Design the flexible part of a bearing seal. It keeps grease in and dust out, yet must let old grease escape when new is pumped in. Heights are from the shoulder in the outer ring that the seal sits on, outward positive.

- Carrier: a steel ring 0.5 mm thick with a 58 mm bore. Its underside is flat at 0.8 mm out to 65 mm diameter, then slopes down to the shoulder.
- Runs on: a ground steel ring, 52.3 mm, at up to 1,500 rpm.
- Below: a ball cage, 0.6 mm under the shoulder at 60 mm diameter and 1 mm under it at 55 mm.
- Above: a turning disc at 2.2 mm.
- Mineral oil grease, -15 to 80 °C.
- Two per bearing, 200,000 a year.

Nitrile rubber stands mineral grease and these temperatures. It is moulded straight onto the carrier, which saves a joining step.

The rubber is 0.8 mm thick in both lining and lip. It lines the carrier's underside out to 64 mm diameter, filling the space down to the shoulder, and a heel wraps the bore's edge for more bond.

From there the lip cranks toward the balls and curls out again. The detour gives it length to bend, and it still clears the cage by about 0.4 mm. Its tip ends 1.2 mm above the shoulder, 1 mm short of the disc.

The free bore is 51.9 mm, so the lip is 0.4 mm tight on the diameter. Because it leans outward, pressure from inside lifts it and spent grease leaves.

The model, in build123d:

```python
"""Seal. Drawn as moulded: the lip stands LIP_SQUEEZE into the inner ring, and leans outward so that spent grease lifts it."""

from build123d import *

OUTER_W = 21
INNER_D = 52.3
CORE_BORE = 58
CORE_T = 0.5
CORE_DISH = 0.8
LIP_T = 0.8
LIP_SQUEEZE, LIP_H, LIP_CRANK, LIP_KNEE_D, LIP_ROOT_D, LINING_D = 0.2, 1.2, 0.3, 54.8, 57.4, 64
LIP_R, LINING_Z = INNER_D / 2 - LIP_SQUEEZE, CORE_DISH - LIP_T / 2
LIP_LINE = [(LINING_D / 2, LINING_Z), (LIP_ROOT_D / 2, LINING_Z), (LIP_KNEE_D / 2, -LIP_CRANK), (LIP_R, LIP_H)]

with BuildPart() as seal:
    with BuildSketch(Plane.XZ):
        with BuildLine():
            FilletPolyline(*LIP_LINE, radius=LIP_T)
        trace(line_width=LIP_T)
        with Locations(LIP_LINE[-1]):
            Rectangle(OUTER_W, OUTER_W, align=(Align.MIN, Align.MAX), mode=Mode.INTERSECT)
        with Locations((CORE_BORE / 2, CORE_DISH)):  # heel round the core's bore
            Rectangle(CORE_T, 2 * CORE_T, align=(Align.MAX, Align.CENTER))
    revolve(axis=Axis.Z)

result = seal.part
```
